- One of two folding blades on a spraying drone's rotor, which turns anticlockwise seen from above.
- Pivot: an 8 mm shoulder bolt parallel to the rotor's axis and 30 mm from it.
- Root space: two PTFE washers, 22 mm across, with their faces 5 mm apart.
- Thrust: 39 N per blade in hover at about 2,400 rpm; 66 N at 3,100 rpm, the top speed.
- Shaft torque available for both blades: 3.5 N m in hover, 6 N m at the peak.
- Reach: the next rotor's axis is 864 mm away, so the tip must stay within 430 mm of its own axis.
- The blade swings back by hand for transport and straightens itself in flight.
- Sun, dust, pesticide mist, 0 to 40 °C.
- Needed: 90,000 a year.

Lift at modest torque calls for a long blade, so it reaches 389 mm from its pivot, or 419 mm from the rotor's axis. The chord peaks at about 83 mm, 135 mm out. Pitch falls from 18° inboard to 8° at the tip, because the tip moves faster. Camber is 5 per cent over most of the span.

I mould it in glass-filled nylon from the root, so that the fibres run along the blade. The edges stay 1 mm thick or more so that they fill.

At 3,100 rpm about 94 g pulls outward with 0.094 x 0.197 x 325² = 2.0 kN. Beside the 8.2 mm hole, the 26 mm root leaves 17.8 x 5 mm, so the mean stress is 22 MPa. At the hole's edge the bolt raises it about 3.5 times, to 77 MPa; in the shank just outside the washers, pull and bending by thrust come to roughly 55 MPa. Moist glass-filled nylon breaks at about 100 MPa, so the root has little in hand: warm, moist blades must first survive repeated starts to more than 3,100 rpm behind a guard. The shank is 5 mm thick against twist, and the blade is moulded slightly steeper than it runs. Loss of pitch in warm, moist nylon still has to be tested.

The part in CadQuery (millimetres):

```python
"""CCW blade. Origin on the pivot's axis, 30 mm from the rotor's, at half the root's thickness; x runs to the tip, z up."""

import math
import cadquery as cq

PIN_D = 8
ROOT_T = 5
ROOT_R = 13
BLADE_ROWS = [(4, 11.5, -11.5, 4.6, 3.6, 0, 0), (14, 12, -12.5, 4.8, 3, 0, 0), (28, 14, -17, 5, 2.3, 7, 2), (50, 21, -29, 5, 1.6, 14, 4),
              (85, 29, -46, 4.9, 1, 18, 5), (135, 29, -51, 4.8, 1, 16.5, 5), (200, 26, -47, 4.2, 1, 13.5, 5), (280, 21, -39, 3.3, 1, 10.6, 5),
              (340, 16, -32, 2.6, 1, 9, 5), (372, 10, -27, 2, 1, 8.3, 5), (389, 0, -23, 1.5, 1, 8, 5)]


def tan(a):
    return math.tan(math.radians(a))


def blade_line(row, hand, side):
    """Points along the chord: the upper face (side 1), the camber line (0) or the lower face (-1)."""
    x, lead, trail, thick, edge, pitch, bow = row
    points = []
    for u, full in ((0, 0), (0.1, 0.62), (0.3, 1), (0.55, 0.82), (0.8, 0.42), (1, 0)):
        y = lead + (trail - lead) * u
        camber = 4 * bow / 100 * u * (1 - u) * (lead - trail)
        points.append(cq.Vector(x, hand * y, y * tan(pitch) + camber + side * (edge + (thick - edge) * full) / 2))
    return points


def chord(points):
    return cq.Edge.makeSpline(points, parameters=[abs(p.y - points[0].y) / abs(points[-1].y - points[0].y) for p in points])


hand = 1

sections = []
for row in BLADE_ROWS:
    upper, lower = blade_line(row, hand, 1), blade_line(row, hand, -1)
    sections.append(cq.Wire.assembleEdges([
        chord(upper),
        cq.Edge.makeLine(upper[-1], lower[-1]),
        chord(lower[::-1]),
        cq.Edge.makeLine(lower[0], upper[0]),
    ]))
blade = cq.Workplane(obj=cq.Solid.makeLoft(sections))

root = (
    cq.Workplane("XZ")
    .polyline([(0, -ROOT_T / 2), (ROOT_R - 0.1, -ROOT_T / 2), (ROOT_R, 0), (ROOT_R - 0.1, ROOT_T / 2), (0, ROOT_T / 2)])
    .close()
    .revolve(360, (0, 0, 0), (0, 1, 0))
)
pin = cq.Workplane("XY").circle((PIN_D + 0.2) / 2).extrude(ROOT_T, both=True)

result = blade.union(root).cut(pin)
```
